A high-voltage capacitor lies on the steel base of a microwave oven and must not shift in transport. Design what holds it down.

Datum: the middle of the can's underside, on the base; y along the can. The can weighs 160 g. It is a flat oval, 53 wide and 33 mm high, with half-round sides, and 80 mm long. Its terminals stick out of the +y end, up to y = 49, at heights of 16 to 25 mm. They carry about 4 kV, so earthed metal must stay at least 12 mm away from them. A raised stop in the base already keeps the can from sliding toward +y.

The base is 1 mm galvanised steel, with 2.7 mm pilot holes at x = ±34.5, y = 0. It is free to 48 mm on either side of the datum. Dry, warm air; one per oven, 20,000 a year.

With +y already stopped, the strap has to hold the can down, sideways and toward -y. One T-shaped blank of 0.8 mm galvanised steel does all three, stamped and folded in a progressive die, with no paint.

A band 16 mm wide goes over the middle and follows the can's 16.5 mm side radius, so it can neither lift nor roll. From the band a 12 mm tongue runs along the top to the plain end and hooks 8 mm down over it. I put no tongue at the other end, as it would bring earthed metal to the terminals. The band's edge stays 32 mm from that end of the can.

The feet reach 41.5 mm from the middle, inside the free floor. Their 4.2 mm holes lie over the base's pilot holes for 3.5 mm tapping screws. The band is made to the can's nominal size and doesn't squeeze it, so a small can may rattle slightly.

CAD program (OpenSCAD, mm):

```openscad
// Capacitor strap. Its tongue hooks over the can's plain end; the end with the high-voltage tabs stays free.

$fn = 96;

SHEET = 0.8;
CLEAR = 4.2;
CAPACITOR_W = 53;
CAPACITOR_H = 33;
CAPACITOR_L = 80;

STRAP_SCREWS = [for (s = [-1, 1]) [s * (CAPACITOR_W / 2 + 8), 0]];

x = CAPACITOR_W / 2;
y = CAPACITOR_L / 2;
r = CAPACITOR_H / 2;
top = CAPACITOR_H + SHEET;
bend = 2 * SHEET; // outer radius of the tight bends
eps = 0.01;

// Points of a quarter arc, from angle a to angle b
function arc(centre, radius, a, b) =
    let (n = $fn / 4)
    [for (i = [0 : n])
        let (t = a + (b - a) * i / n)
        centre + radius * [cos(t), sin(t)]];

// The tongue, hooked over the can's end
module tongue() {
    corner = [-y + SHEET, CAPACITOR_H - SHEET];

    rotate([90, 0, 90])
        linear_extrude(height = 12, center = true)
            polygon(concat(
                [[0, CAPACITOR_H]],
                arc(corner, SHEET, 90, 180),
                [[-y, CAPACITOR_H - 8], [-y - SHEET, CAPACITOR_H - 8]],
                arc(corner, bend, 180, 90),
                [[0, top]]
            ));
}

// Half of the band over the can, with its screw foot
module half_band() {
    shoulder = [x - r, CAPACITOR_H - r];
    ankle = [x + bend, bend];

    polygon(concat(
        [[0, CAPACITOR_H]],
        arc(shoulder, r, 90, 0),
        arc(ankle, bend, 180, 270),
        [[x + 15, 0], [x + 15, SHEET]],
        arc(ankle, SHEET, 270, 180),
        arc(shoulder, r + SHEET, 0, 90),
        [[0, top]]
    ));
}

module band() {
    rotate([90, 0, 0])
        linear_extrude(height = 16, center = true) {
            half_band();
            mirror([1, 0]) half_band();
        }
}

module strap() {
    difference() {
        union() {
            band();
            tongue();
        }
        for (p = STRAP_SCREWS)
            translate([p[0], p[1], -eps])
                cylinder(d = CLEAR, h = SHEET + 2 * eps);
    }
}

strap();
```
